A tracked slope mower needs a belly that closes its chassis from below and carries the fuel tank. In the figures, x runs forward from the middle track roller and z up from the ground, in mm.
- It is joined to two upright walls whose inner faces are 434 apart. Their lower edge runs through (-790, 295), (-665, 170), (645, 170) and (735, 260).
- Two cross beams pass above it, with their undersides at z = 185.
- The tank, about 40 kg full, is held by four M8 screws at x = 115 and 375, 204 either side of centre. They come from above, turn into weld nuts 6.5 high under this part, and end at z = 171. The tank's drain plug is at x = 300 on the centre line, in a boss of 36 diameter that reaches down to z = 177; the plug's head ends at 173.
- The engine's sump is drained at x = -400, also on the centre line.
- At the rear it may reach up to z = 450, at the front to z = 298.
- It slides over stumps and stones.
- 150 a year.

One sheet can follow the walls from end to end, so the floor is a single strip of 5 mm S235, laser-cut and folded with four bends of 45 degrees. The slopes at both ends let the belly ride up on a stump instead of catching it.

The upper face lies at z = 183, 2 mm under the cross beams. The underside is then at 178, and the walls stand 8 mm below it. That step leaves room for a fillet weld along each side, and the walls' edges take the scraping before the weld does. The tank's feet stand on the floor, so its height also sets that of the tank's fixings: the weld nuts reach down to 171.5 and the screws to 171, 1 mm above the walls' edges. With the flat 2 mm lower, they would hang up to 1 mm below those edges, where stones would scrape them. The walls don't keep every stone away: the nuts stand 6.5 mm below the underside and the drain plug's head 5 mm, and a stone that fits between the walls can still strike them, and let the fuel out at the plug. The rear end rises to z = 444 and the front to 296, just inside the limits.

The holes are cut in the flat: four of 9 mm for the tank's screws, one of 80 mm under the sump and one of 50 mm for the boss of the tank's drain plug, which passes through it with 7 mm to spare all round. Mild steel is enough, because the walls and cross beams carry the machine.

The part in FreeCAD (millimetres):

```python
"""Chassis floor."""

import FreeCAD as App
import Part
from FreeCAD import Vector

RIGHT, LEFT = -1, 1
SIDES = {RIGHT: "right", LEFT: "left"}
CLEAR = {3: 3.4, 5: 5.5, 6: 6.6, 8: 9, 10: 11, 12: 13, 14: 15, 16: 17}
TUB_Y = 225
WALL_T = 8
FLOOR_Z = 183  # keeps the tank's screws above the walls' lower edges
LEDGE_Z = 450
TUB_IN = TUB_Y - WALL_T
FLOOR = [(-778, LEDGE_Z - 6), (-778, 300), (-661, FLOOR_Z), (642, FLOOR_Z), (723, 264), (723, 296)]
FUEL_FEET = [(x, s * 204) for x in (115, 375) for s in SIDES]
FUEL_DRAIN = (300, 0)


def drill(shape, places, d, depth):
    """Holes from each place down its z axis."""
    return shape.cut([Part.makeCylinder(d / 2, depth + 1, place - Vector(0, 0, depth + 0.5)) for place in places])


def fold(section, y0, y1, t, r):
    """Folded sheet with the inside radius r. The (x, z) points are its inner face, the metal lies outside them."""
    inner = [Vector(x, y0, z) for x, z in section]
    normals = [Vector(0, 1, 0).cross(b - a).normalize() for a, b in zip(inner, inner[1:])]
    outer = [
        p + (m + n) * (t / (1 + m.dot(n)))
        for p, m, n in zip(inner, normals[:1] + normals, normals + normals[-1:])
    ]
    profile = Part.makePolygon(inner + outer[::-1] + inner[:1])
    sheet = Part.Face(profile).extrude(Vector(0, y1 - y0, 0))
    for corners, radius in ((inner[1:-1], r), (outer[1:-1], r + t)):
        middles = [p + Vector(0, (y1 - y0) / 2, 0) for p in corners]
        edges = [e for e in sheet.Edges if any(e.CenterOfMass.distanceToPoint(m) < 0.01 for m in middles)]
        sheet = sheet.makeFillet(radius, edges)
    return sheet


def make_chassis_floor():
    floor = fold(FLOOR, -TUB_IN, TUB_IN, 5, 6)

    floor = drill(floor, [Vector(*at, FLOOR_Z) for at in FUEL_FEET], CLEAR[8], 5)
    floor = drill(floor, [Vector(-400, 0, FLOOR_Z)], 80, 5)  # to drain the sump
    floor = drill(floor, [Vector(*FUEL_DRAIN, FLOOR_Z)], 50, 5)
    return floor


result = make_chassis_floor()
Part.show(result)
```
